- Carries a camera arm along a beam, over 150 mm, driven by a screw. One per machine, 150 a year.
- Datum: the screw's axis (z = 0) and the middle of the guide blocks (x = 0). All seats behind the part lie in one plane.
- Two guide blocks, 45 long and 27 high, at z = -42 and -92, each with four M3 on a 20 mm square.
- The nut's holder, 46 high, has M5 threads at z = ±16.
- In front, the arm's end is 12 wide and 40 high, with its middle at x = -25, z = -42, and has M5 threads at z = -31 and -53.
- Arm, lens, camera and light weigh about 1 kg, 112 mm in front of the part.
- Another carriage passes below, up to z = -110. Its belt guard rises to z = -86.5, and passes 14 mm in front of the seats' plane.

Everything behind lies in one plane, so this is a flat plate. It is milled from 6061, because its two faces set the camera's axis square to the beam. It measures 58 x 132 x 10 mm. The lower edge at z = -107 leaves 3 mm over the carriage below, and the upper edge at +25 covers the nut's holder.

The load is small: 1 kg at 112 mm is 1.1 N·m, or 22 N on each of two blocks 50 mm apart.

The screws decide the thickness. Those of the guide blocks and the nut's holder go in from the front, with sunk heads, so that none stands out toward the belt guard, which passes 4 mm in front of the plate. The arm's two M5 screws come from the back, and their counterbores partly overlap the upper guide block. They are 5.5 deep for a 5 mm head, so the heads stay clear of the block, and 4.5 mm of metal is left under them. The arm must therefore be fitted before the plate goes on its guides.

CAD program (build123d, mm):

```python
"""Camera carriage. z is the height in the machine, with the screw's axis at 1234; y is 0 at the front face and runs to the rear."""

from build123d import *

def grid(across, along):
    return [(a, b) for a in across for b in along]


def both(size, about=0):
    return (about - size, about + size)


def moved(points, a=0, b=0):
    return [(p + a, q + b) for p, q in points]


CLEARANCE = {2: 2.4, 2.5: 2.9, 3: 3.4, 4: 4.5, 5: 5.5, 6: 6.6, 8: 9, 10: 11}
COUNTERBORE = {2: 4.4, 2.5: 5, 3: 6.5, 4: 8, 5: 10, 6: 11, 8: 15, 10: 18}
HOLDER_HOLES = grid((0,), both(16))
RAILS_BELOW = (42, 92)  # the rails' distances below their screw
SCAN_SCREW = (457, 1234)
LONG_GUIDE_HOLES = grid(both(10), both(10))
SLIDE_T = 10
ARM_HOLES_Z = (1181, 1203)
SCAN_ARM_X = -25
WAYS = {"+x": (1, 0, 0), "-x": (-1, 0, 0), "+y": (0, 1, 0), "-y": (0, -1, 0), "+z": (0, 0, 1), "-z": (0, 0, -1)}
CUT = Mode.SUBTRACT
HANGING = (Align.CENTER, Align.CENTER, Align.MAX)
CENTRE = [(0, 0)]


def face(side, level, points=CENTRE):
    """Places on the face that looks toward side, z pointing out of it. Points are (x, y), (x, z) or (y, z)."""
    k = "xyz".index(side[1])
    return [Plane((*p[:k], level, *p[k:]), x_dir=(0, 1, 0) if k == 0 else (1, 0, 0), z_dir=WAYS[side]).location for p in points]


def block(x, y, z, mode=Mode.ADD, corner=0, along=Axis.Z, edge=0):
    """A box between the limits x, y and z; its edges along one axis rounded (corner) or bevelled (edge)."""
    box = Solid.make_box(*(abs(b - a) for a, b in (x, y, z)), Plane((min(x), min(y), min(z))))
    if corner:
        box = box.fillet(corner, box.edges().filter_by(along))
    if edge:
        box = box.chamfer(edge, None, box.edges().filter_by(along))
    add(box, mode=mode)


def hole(spots, d, depth):
    with Locations(*spots):
        Cylinder(d / 2, depth, align=HANGING, mode=CUT)


def screw_hole(spots, size, depth, sunk=0):
    hole(spots, CLEARANCE[size], depth)
    if sunk:
        hole(spots, COUNTERBORE[size], sunk)


def bridge_guide_holes(z):
    return [p for below in RAILS_BELOW for p in moved(LONG_GUIDE_HOLES, 0, z - below)]


def bridge_carriage_holes(z):
    screw_hole(face("-y", 0, bridge_guide_holes(z)), 3, SLIDE_T, sunk=3)
    screw_hole(face("-y", 0, moved(HOLDER_HOLES, 0, z)), 5, SLIDE_T, sunk=5.5)


with BuildPart() as carriage:
    block((-34, 24), (0, SLIDE_T), (1127, 1259), edge=3, along=Axis.Y)
    bridge_carriage_holes(SCAN_SCREW[1])
    screw_hole(face("+y", SLIDE_T, grid((SCAN_ARM_X,), ARM_HOLES_Z)), 5, SLIDE_T, sunk=5.5)

result = carriage.part
```
